- Last-resort stop for a robot's base axis: it hangs from the turning shoulder and meets a fixed steel finger at either end of travel.
- Datum: 0.25 above the middle of the ledge in the shoulder's pocket, z up, mm.
- Pocket above the ledge: 84.5 wide, 27 deep, its corners rounded to 6.75, with M6 threads at (±26, 9). A separate bar fills it from z 18 up.
- Below the ledge the pocket opens 36 wide, widening to 54 at the bottom.
- The finger's top is at z -40.7; its base, which must be cleared, at z -50.
- The drive's peak pushes sideways with 2.7 kN and must do no harm.
- A full-speed crash brings about 143 J. The stop may be ruined, but must not break off.
- 800 a year, and spares.

The crash energy has to go somewhere, so the blade is meant to bend. Soft S235 stretches far before it breaks. I cut it by laser from 15.88 mm plate, drill it and zinc-plate it.

The blade's tip hangs at z -49, 1 mm clear of the finger's base, or 0.75 mm if the head sinks onto the ledge. It tapers from 18 mm at the neck to 9 mm near the tip, so it yields along its length and not at one spot. At the drive's peak the neck sees 2700 × 49 / (15.88 × 18² / 6) = 154 MPa, and no section more than 163, below the 235 MPa yield.

In a crash I expect about 13 mm of bend at a mean 143 J / 13 mm = 11 kN, still to be tested. The 84 × 18 mm head passes that force to the pocket's walls, and two M6 screws only hold it in. Fillets of 4 mm ease the neck's corners.

CAD program (CadQuery, mm):

```python
"""Stop blade. x runs across, y is the brief's z + 240, and z runs out from the pocket's floor. Its taper makes it yield along its whole length."""

import cadquery as cq

HEAVY_PLATE = 15.88
CLEAR = {2.5: 2.9, 3: 3.4, 4: 4.5, 5: 5.5, 6: 6.6, 8: 9, 10: 11}
BLADE_TIP = 191
BLADE_TIP_W = 9
BLADE_NECK = 240
BLADE_NECK_W = 18
BLADE_FILLET = 4
BLADE_HEAD_L = 84
BLADE_HEAD_H = 18
BLADE_CORNER = 6.5
BLADE_THROAT = 17
BLADE_TOP = BLADE_NECK + BLADE_HEAD_H
BLADE_SCREWS = [(x, BLADE_NECK + BLADE_HEAD_H / 2) for x in (-26, 26)]
SHOULDER_Z = 200

side = [
    (BLADE_TIP_W / 2, BLADE_TIP),
    (BLADE_TIP_W / 2, SHOULDER_Z),
    (BLADE_NECK_W / 2, BLADE_NECK),
    (BLADE_HEAD_L / 2, BLADE_NECK),
    (BLADE_HEAD_L / 2, BLADE_TOP),
]
neck = cq.selectors.BoxSelector(
    (-BLADE_THROAT, BLADE_NECK - 1, -1),
    (BLADE_THROAT, BLADE_NECK + 1, HEAVY_PLATE + 1),
)

result = (
    cq.Workplane("XY")
    .polyline(side + [(-x, y) for x, y in side[::-1]])
    .close()
    .extrude(HEAVY_PLATE)
    .edges("|Z").edges(neck).fillet(BLADE_FILLET)
    .edges("|Z").edges("<Y").fillet(1)
    .edges("|Z").edges("<X or >X").edges("<Y").fillet(BLADE_CORNER)
    .edges("|Z").edges(">Y").fillet(BLADE_CORNER - 1)
    .faces(">Z").workplane(origin=(0, 0, 0))
    .pushPoints(BLADE_SCREWS)
    .hole(CLEAR[6])
)
```
